In the crankcase of a dry cryocooler, a sleeve seal and its O-ring surround a sliding 11.96 mm rod; this part keeps both in their 18 mm bore, and comes off when they are renewed. The bore opens, with a 19.2 mm mouth, in the floor of an aluminium recess 42.5 mm in diameter and 4 mm deep, which may be tapped to 7.5 mm; the sleeve's end, 13 mm across, lies 0.1 mm below that floor, and a piston comes within 1 mm of the recess's rim, so nothing may stand proud. Running pressure pushes the seal away from this part, but if charging fills the crankcase to 16.5 bar before the cylinder, 1.65 MPa × 142 mm² = 234 N pushes towards it; 400 a year work in helium at 10 to 40 °C.

The part has to hold a seal down with 234 N and stay flush under a piston that passes 1 mm away. A flat disc does this, laser cut from 4 mm 6061-T6 sheet, then drilled and countersunk. Tumbling takes off burrs that could reach the seal.

At 42 mm across and 4 mm thick, the disc fills the recess to its rim. Three countersunk M4 screws hold it, each taking 78 N. Their cones use 2.2 mm of the thickness, whereas an M4 cap head is 4 mm high and would leave no disc beneath it. The screws sit on a 29 mm circle, which leaves 2.9 mm of crankcase between each thread and the mouth of the seal's bore.

The centre hole is 12.5 mm. That clears the rod by 0.27 mm all round and still overlaps the sleeve's 13 mm end; a hole larger than 13 mm would let the sleeve enter it.

The part in CadQuery (millimetres):

```python
"""Seal retainer."""

import cadquery as cq

ROD_D = 12
RETAINER_D = 42
RETAINER_T = 4
RETAINER_PCD = 29
CLEAR = {3: 3.4, 4: 4.5, 5: 5.5, 6: 6.6}

result = (
    cq.Workplane("XY")
    .circle(RETAINER_D / 2)
    .circle((ROD_D + 0.5) / 2)
    .extrude(RETAINER_T)
    .faces(">Z")
    .workplane(origin=(0, 0, RETAINER_T))
    .polarArray(RETAINER_PCD / 2, 0, 360, 3)
    .cskHole(CLEAR[4], 2.24 * 4, 90)
)
```
